- The starter rope of a portable generator leaves the body here, and its grip parks here.
- Datum: seat plane on the plastic body's side, centre of the opening.
- Body: opening 70 wide, 112 high, corners 10, in a sunk seat of 81 x 145, corners 14. The body's skin is 5 outside the seat. Holes for 4.2 tapping screws lie 64 above and below the centre.
- Grip: 21 wide, 88 high, 31 long from its nose; parked, it ends level with the skin. Gloved fingers need 18 on each side.
- Rope: 4 thick, from an eyelet 85 behind the seat, 6 higher and 6 nearer the front; up to 250 N, pulled at any angle.
- Room behind the seat: 50.
- If it is metal it must be earthed from behind, with an M4 ring terminal.
- Outdoors; 30,000 a year.

A rope pulled sideways at 250 N would saw into plastic, so I make the guide a die casting in A380. The eye is 7 mm wide and rounded by 1.2 mm on both sides, and the whole piece is polished.

Parked level with the skin, the 31 mm grip needs a floor 26 mm behind the seat. The nest is 64 by 106 mm at its mouth, which leaves over 20 mm beside the grip for fingers. Its floor is 2.5 mm thick, and its sides lean by 3° so that it leaves the die.

A flange of 80 by 144 mm, 3 mm thick, fills the sunk seat and spreads the load over the plastic. The two screws pass through its ends.

As drawn, the nest's mouth is a sharp edge, and a rope pulled more than about 43° to the side, or 59° up or down, bears on it. Past 77° to the side it also reaches the plastic, which stands 2 mm above the flange, and pulled steeply up or down it rubs on a screw's head, which stands 3.5 mm above it. Before the die is made, the mouth must get a lip 4 mm wide and 4 mm high with a half-round top, which carries the rope clear of both.

Since the guide is metal and within reach, a boss on its back takes the earth terminal's tapping screw. It ends 38 mm behind the seat, inside the room allowed.

The part in CadQuery (millimetres):

```python
"""Rope guide. Drawn with z out of its seat in the plastic body's side, and y up."""

import math
import cadquery as cq

DRAFT = 1  # degrees, at the flange's rim
CAST_DRAFT = 1.5
ROOT_R = 0.8  # at the roots of cup and boss
CLEAR = {3: 3.4, 3.5: 3.9, 4: 4.5, 4.2: 4.6, 5: 5.5, 6: 6.6, 8: 9}  # clearance hole for each screw
PILOT = {3.5: 2.8, 4.2: 3.3}  # pilot hole for each tapping screw
SIDES = (1, -1)
GUIDE_AT = (-108, 185)
GUIDE_SIZE = (70, 112)
GUIDE_SCREWS = [(GUIDE_AT[0], GUIDE_AT[1] + s * 64) for s in SIDES]
COWL_T = 2.5
EYELET_D = 7
GUIDE_DEPTH = 26
GUIDE_EARTH = (0, 36, -38)


def tile(w, h, r):
    return cq.Sketch().rect(w, h).vertices().fillet(r)


def tub(sketch, start, end, edge, draft):
    """A prism whose far edges are rounded."""
    solid = cq.Workplane("XY", origin=(0, 0, start)).placeSketch(sketch).extrude(end - start, taper=draft)
    return solid.faces(">Z" if end > start else "<Z").edges().fillet(edge)


def guide_hollow():
    return tub(tile(GUIDE_SIZE[0] - 6, GUIDE_SIZE[1] - 6, 8), 3, -GUIDE_DEPTH, 3.5, 3)


(w, h), screws = GUIDE_SIZE, [(0, z - GUIDE_AT[1]) for _, z in GUIDE_SCREWS]
r, floor, back = EYELET_D / 2, -GUIDE_DEPTH, -GUIDE_DEPTH - COWL_T
earth_x, earth_y, earth_z = GUIDE_EARTH

flange = tub(tile(w + 10, h + 32, 13.5), 0, 3, 1, DRAFT)
cup = tub(tile(w - 2, h - 2, 10), 0, back, 6, 3)
boss = (
    cq.Workplane("XY", origin=(earth_x, earth_y, back))
    .circle(9.5 / 2)
    .extrude(earth_z - back, taper=3)
)

# the roots of the cup under the flange and of the earth boss on the cup
cup_root = cq.selectors.BoxSelector(
    (-w / 2, -h / 2, -0.5), (w / 2, h / 2, 0.5), boundingbox=True
)
boss_root = cq.selectors.BoxSelector(
    (earth_x - 6, earth_y - 6, back - 0.5), (earth_x + 6, earth_y + 6, back + 0.5), boundingbox=True
)
body = flange.union(cup).union(boss).edges(cup_root + boss_root).fillet(ROOT_R)

earth_hole = (
    cq.Workplane("XY", origin=GUIDE_EARTH)
    .circle((PILOT[4.2] + 0.3) / 2)
    .extrude(back - earth_z, taper=CAST_DRAFT)
)
screw_holes = cq.Workplane("XY").pushPoints(screws).circle(CLEAR[4.2] / 2).extrude(3, taper=-4)

# the eye is rounded for the rope
bulge = 1.2 * (1 - math.sqrt(0.5))
eye = (
    cq.Workplane("XZ")
    .moveTo(0, floor)
    .lineTo(r + 1.2, floor)
    .threePointArc((r + bulge, floor - bulge), (r, floor - 1.2))
    .lineTo(r, back + 1.2)
    .threePointArc((r + bulge, back + bulge), (r + 1.2, back))
    .lineTo(0, back)
    .close()
    .revolve(360, (0, 0, 0), (0, 1, 0))
)

result = body.cut(guide_hollow()).cut(earth_hole).cut(screw_holes).cut(eye)
```
